Close the top of a robot's upright axis with a cap that also holds up the motor housing behind it, which has no other fixing. Measured from the axis' front web and its middle, the body is 104 mm wide and reaches from 41 mm behind to 12 mm ahead, with M3 ports at ±45, 7.5 and 34 behind; the housing, equally wide, reaches to 115 behind, with M3 ports at ±44, 49 and 107 behind; the front cover, ±43 wide and crowned to 29.5 ahead, hangs on a block with M3 threads at ±16, 12 ahead. The housing with its cable chain weighs about 1 kg, somebody may lean on the cap's rear edge with 100 N, and 300 are made a year.

The cap is a bracket as well as a lid, so sheet is too thin. I mill it from 6061-T6 plate, 8 mm thick, to the joint outline of body, housing and cover, in one profile cut. It stands 3 mm over the housing's back.

The critical line is the body's back edge, where the cap starts to overhang. There the 100 N and the housing's 10 N, both taken at 77 mm, give 8,470 N mm over 104 x 8² / 6, about 7.6 MPa. The thickness is really there for stiffness and for the screw heads.

Ten countersunk M3 screws hold the parts: four into the body, four into the housing and two into the cover's block. Their heads sit flush in the top, so nothing catches a sleeve or a cable.

Ahead of the body the outline steps in from 52 to 43 mm a side and follows the cover's crown, so the cap closes the cover's end.

CAD program (build123d, mm):

```python
"""Z top cap. Here x (RIGHT) points up the axis, with 0 on the cap's underside; y runs across from the middle, and z ahead from the front web."""

import math
from functools import cache
from itertools import product as combinations
from build123d import *

UP = (0, 0, 1)
RIGHT = (1, 0, 0)
BACK = (0, 1, 0)
HIGH = (Align.CENTER, Align.CENTER, Align.MAX)


def pair(half, centre=0):
    return (centre - half, centre + half)


def grid(*values):
    """Every point that the given x, y and z values make."""
    return list(combinations(*(v if isinstance(v, (tuple, list)) else (v,) for v in values)))


CLEARANCE = {3: 3.4, 4: 4.5, 5: 5.5, 8: 9}
SUNK_HEAD = 2.24  # ISO 10642 head, in diameters
LIP_H = 12
Z_SEAT_Y = 335
Z_BACK_Y = 376
Z_HALF = 52
Z_CAP_T = 8
Z_BACK = Z_SEAT_Y - Z_BACK_Y
Z_PORTS = grid(pair(45), (-7.5, -34))
Z_COVER_HALF = 43
Z_COVER_EDGE = 22
Z_COVER_TOP = 29.5
Z_COVER_SCREWS = pair(16)
Z_BLOCK_SCREWS = grid(Z_COVER_SCREWS, 12)
BOX_BACK_Y = 450
BOX_BACK = Z_SEAT_Y - BOX_BACK_Y
Z_CAP_BACK = BOX_BACK - 3
BOX_PORTS = grid(pair(44), (Z_BACK - 8, BOX_BACK + 8))


def segments(corners, least=0):
    """The lines (start, end) and arcs (start, middle, end) of a closed outline whose corners are (x, y) or (x, y, radius)."""
    points, turns = [Vector(c[0], c[1]) for c in corners], []
    for k, corner in enumerate(corners):
        radius, here = corner[2] if len(corner) > 2 else least, points[k]
        before, after = (points[k - 1] - here).normalized(), (points[(k + 1) % len(points)] - here).normalized()
        half = math.acos(max(-1, min(1, before.dot(after)))) / 2
        if not radius or half > 1.57:
            turns.append((here,))
        else:
            reach, inward = radius / math.tan(half), (before + after).normalized()
            turns.append((here + before * reach, here + inward * (radius / math.sin(half) - radius), here + after * reach))
    found = []
    for turn, following in zip(turns, turns[1:] + turns[:1]):
        found += [turn] * (len(turn) == 3) + [(turn[-1], following[0])] * ((turn[-1] - following[0]).length > 1e-6)
    return found


def shape(corners, least=0):
    """The face inside such an outline."""
    turn = sum(a[0] * b[1] - a[1] * b[0] for a, b in zip(corners, corners[1:] + corners[:1]))
    with BuildSketch() as sketch:
        with BuildLine():
            for points in segments(corners if turn > 0 else corners[::-1], least):
                (Line if len(points) == 2 else ThreePointArc)(*points)
        make_face()
    return sketch.sketch


def both_sides(half):
    """The corners of one side, followed by their mirror image in x."""
    return half + [(-c[0], *c[1:]) for c in reversed(half)]


def prism(sketch, axis, start, end, mode=Mode.ADD):
    """Extrudes a sketch along an axis. It is drawn in (y, z) for x, in (x, z) for y and in (x, y) for z."""
    plane, way = {"x": (Plane.YZ.offset(start), RIGHT), "y": (Plane.XZ.offset(-start), BACK), "z": (Plane.XY.offset(start), UP)}[axis]
    extrude(plane * sketch, amount=end - start, dir=way, mode=mode)


def facing(points, way):
    return [Location(Plane(p, z_dir=way)) for p in points]


def drill(points, way, d, depth):
    """Holes into the face that looks this way."""
    with Locations(*facing(points, way)):
        Cylinder(d / 2, depth, align=HIGH, mode=Mode.SUBTRACT)


def cone(points, way, d, depth, below=0):
    with Locations(*[place * Pos(Z=-below) for place in facing(points, way)]):
        Cone(0, d / 2, depth, align=HIGH, mode=Mode.SUBTRACT)


def countersunk(points, way, thread, depth):
    drill(points, way, CLEARANCE[thread], depth)
    cone(points, way, SUNK_HEAD * thread, SUNK_HEAD * thread / 2)


Z_COVER_OUTSIDE = [(Z_COVER_HALF, Z_COVER_EDGE + 2.3, 1), (27, Z_COVER_TOP, 40)]


def z_cap_outline(back):
    return both_sides([(Z_HALF, back, 2), (Z_HALF, LIP_H, 1), (Z_COVER_HALF, LIP_H, 3.5), *Z_COVER_OUTSIDE])


@cache
def make_z_top_cap():
    with BuildPart() as cap:
        prism(shape(z_cap_outline(Z_CAP_BACK)), "x", 0, Z_CAP_T)
        countersunk([(Z_CAP_T, v, w) for v, w in Z_PORTS + BOX_PORTS + Z_BLOCK_SCREWS], RIGHT, 3, Z_CAP_T)
    return cap.part


result = make_z_top_cap()
```
